A robot's crank needs a dead weight behind its pivot: at least 1,900 N·m with the crank level, and 330 kg at most. Measure from the pivot axis with the crank level: x sideways from the middle, y back, z up.

The weight sits on the crank's deck, 150 wide and 40 thick, which ends at y 795. The deck's milled pad, 140 × 192, is centred on y 695 with its face at z −60. Through it run 22 mm holes at x ±34, y 660 and 770, and 16 mm holes at x ±34, y 715.

Balancing cylinders pass above a plane that starts at y 480, z −60 and rises 28° backward. A bar 72 wide and 64 deep, pinned at y 400, z 0, can come down to 19° above level. Otherwise stay within x ±500, y 1,000 and z −210.

The crank swings from 28° below level to 105° above. 200 a year.

Only mass in the right place counts, so this is a sand casting in plain cast iron. It is a slab 165 mm thick, tilted 28° to lie just under the balancers' plane. At about 290 kg, with its centre of gravity 0.75 m behind the pivot, it gives 2,100 N·m.

A recess underneath takes the deck. One pad stands 4 mm proud of its roof and is the only face that needs milling. Four M20 threads, 35 deep, and two holes for 16 mm spring pins match the crank. The centre of gravity lies between the two rows of screws.

The bar would cut more than 15 mm into a flat top at its lowest. A groove 112 mm wide, falling 5° to the rear, leaves it about 11 mm below and 20 mm on each side.

Fifteen slots from below, 24 mm wide at the mouth, divide most of the slab into ribs under a 40 mm roof, so the casting has fewer thick places to feed.

CAD program (CadQuery, mm):

```python
"""Counterweight, drawn with its top level at z = 0. The origin is the brief's y 500, z -60; on the level crank the top rises 28 degrees backward from there."""

import math
import cadquery as cq

DRAFT = 1.5
SPRING_PIN = (16, 40, 3)  # ISO 8752: diameter, length, wall
DECK_Y = (340, 795)
DECK_WIDTH = 150
DECK_PAD_Y = 595
WEIGHT_BOLT_X, WEIGHT_BOLTS_Y, WEIGHT_PIN_Y, PAD_RISE = 34, (660, 770), 715, 4  # the milled pads and the screws reach past its centre of gravity
WEIGHT_FRONT, WEIGHT_SLOPE, WEIGHT_THICK, WEIGHT_PARTING, WEIGHT_EDGE = 500, 28, 165, -34, 14  # the slab lies level when the crank is 28 degrees below level
WEIGHT_PLAN = [(206, 72, 22), (226, 0, 20), (448, 0, 22), (416, 380, 60), (190, 492, 420)]  # half of it
WEIGHT_SOLE = [(235, 128, 22), (255, 39, 20), (440, 39, 22), (418, 295, 60), (190, 435, 420)]
WEIGHT_GROOVE, WEIGHT_GROOVE_Y, WEIGHT_GROOVE_SLOPE = 112, 130, -5
WEIGHT_SADDLE = (88, 320)  # half width and length of the recess for the crank's deck
WEIGHT_POCKET_R, WEIGHT_ROOF = 13, 40
WEIGHT_TOOLING = 84  # the pilots of the front screw holes run through so much metal, and hold it on the machine
WEIGHT_POCKETS = [(0, 170, 402), (68, 170, 402), (124, 162, 402), (176, 162, 394), (228, 162, 376), (280, 76, 350), (332, 74, 318), (384, 74, 286)]  # x, from and to
SIDES = (-1, 1)


def up(z):
    return cq.Location((0, 0, z))


def outline(points, plane="XY", offset=0):
    """A closed wire through corners (x, y) or (x, y, radius)."""
    marks = [cq.Vector(p[0], p[1], 0) for p in points]
    path = cq.Workplane(plane).workplane(offset=offset)
    for k, point in enumerate(points):
        here, radius = marks[k], point[2] if len(point) > 2 else 0
        a, b = (marks[k - 1] - here).normalized(), (marks[(k + 1) % len(marks)] - here).normalized()
        half = a.getAngle(b) / 2
        reach = radius / math.tan(half)
        start = here + a * reach
        path = path.lineTo(start.x, start.y) if k else path.moveTo(start.x, start.y)
        if radius:
            middle = here + (a + b).normalized() * (radius / math.sin(half) - radius)
            end = here + b * reach
            path = path.threePointArc((middle.x, middle.y), (end.x, end.y))
    return path.close()


def oblong(width, height, radius=0, x=0, y=0):
    return [(x + a * width / 2, y + b * height / 2, radius) for a, b in ((-1, -1), (1, -1), (1, 1), (-1, 1))]


def lofted(*sections):
    return cq.Workplane(obj=cq.Solid.makeLoft([section.val() for section in sections], True))


def narrowing(height):
    """What the draft takes off each side over a height."""
    return height * math.tan(math.radians(DRAFT))


def below(body, roof):
    """What is left of a body under the roof, a place whose z points up."""
    return body.cut(cq.Workplane(cq.Plane(roof)).rect(2000, 2000).extrude(500))


DECK_PAD_MIDDLE, DECK_PAD = (DECK_PAD_Y + DECK_Y[1]) / 2, (DECK_WIDTH - 10, DECK_Y[1] - DECK_PAD_Y - 8)
WEIGHT_DECK = cq.Location((0, 0, 0), (1, 0, 0), -WEIGHT_SLOPE)  # the top of the crank's deck
WEIGHT_GROOVE_FLOOR = cq.Location((0, WEIGHT_GROOVE_Y, 0), (1, 0, 0), WEIGHT_GROOVE_SLOPE)
WEIGHT_PAD_AT = WEIGHT_DECK * cq.Location((0, DECK_PAD_MIDDLE - WEIGHT_FRONT, 0), (1, 0, 0), 180)  # z points out of the metal


def weight_section(half, z):
    return outline(half + [(-x, y, radius) for x, y, radius in half[::-1]], offset=z)


def weight_pad(stock):
    """It rises from the saddle's roof; its flanks lean enough to leave the mould."""
    pad = lofted(*[outline(oblong(*[size - 1.2 * z for size in DECK_PAD], 20 - 0.6 * z), offset=z) for z in (-PAD_RISE - 1, stock)])
    return pad.val().moved(WEIGHT_PAD_AT)


def counterweight_outside():
    x, y = WEIGHT_SADDLE
    low, high = -WEIGHT_THICK - 10, 10
    inset = narrowing(high - low)
    saddle = lofted(
        outline(oblong(2 * x + 10, y + 10, 20, 0, y / 2), offset=low),
        outline(oblong(2 * x + 10 - 2 * inset, y + 10 - 2 * inset, 20 - inset, 0, y / 2), offset=high),
    )
    saddle = below(saddle, WEIGHT_DECK * up(PAD_RISE))

    groove = [(-WEIGHT_GROOVE / 2, 0, 20), (WEIGHT_GROOVE / 2, 0, 20), (WEIGHT_GROOVE, 160), (-WEIGHT_GROOVE, 160)]
    groove = outline(groove, "XZ", 20).extrude(-520)

    return (
        weight_section(WEIGHT_PLAN, WEIGHT_PARTING)
        .extrude(-WEIGHT_PARTING, taper=DRAFT)
        .faces(">Z")
        .edges()
        .fillet(WEIGHT_EDGE)
        .union(lofted(weight_section(WEIGHT_SOLE, -WEIGHT_THICK), weight_section(WEIGHT_PLAN, WEIGHT_PARTING)))
        .cut(saddle)
        .cut(groove.val().moved(WEIGHT_GROOVE_FLOOR))  # the parallel bar folds into the groove
        .union(weight_pad(0))
    )


def weight_pocket(x, start, end):
    height = WEIGHT_THICK + 30
    length, width, inset = end - start + 2 * WEIGHT_POCKET_R, 2 * WEIGHT_POCKET_R, narrowing(height)
    pocket = (
        cq.Workplane("XY", origin=(x, (start + end) / 2, -height))
        .slot2D(length, width, 90)
        .workplane(offset=height)
        .slot2D(length - 2 * inset, width - 2 * inset, 90)
        .loft(ruled=True)
    )
    roof = (WEIGHT_GROOVE_FLOOR if abs(x) < WEIGHT_GROOVE else up(0)) * up(-WEIGHT_ROOF)
    return below(pocket, roof).faces(">Z").edges().fillet(6)


weight = counterweight_outside()
for x, start, end in WEIGHT_POCKETS:
    for side in SIDES if x else (1,):
        weight = weight.cut(weight_pocket(side * x, start, end))

# on the pad's face y points to the front
screws = [(s * WEIGHT_BOLT_X, DECK_PAD_MIDDLE - y) for s in SIDES for y in WEIGHT_BOLTS_Y]
pins = [(s * WEIGHT_BOLT_X, DECK_PAD_MIDDLE - WEIGHT_PIN_Y) for s in SIDES]

result = (
    weight.copyWorkplane(cq.Workplane(cq.Plane(WEIGHT_PAD_AT)))
    .pushPoints(screws[::2])
    .hole(9, WEIGHT_TOOLING + 0.5)
    .pushPoints(screws)
    .hole(20, 35)
    .pushPoints(pins)
    .hole(SPRING_PIN[0], SPRING_PIN[1] / 2 + 1)
)
```
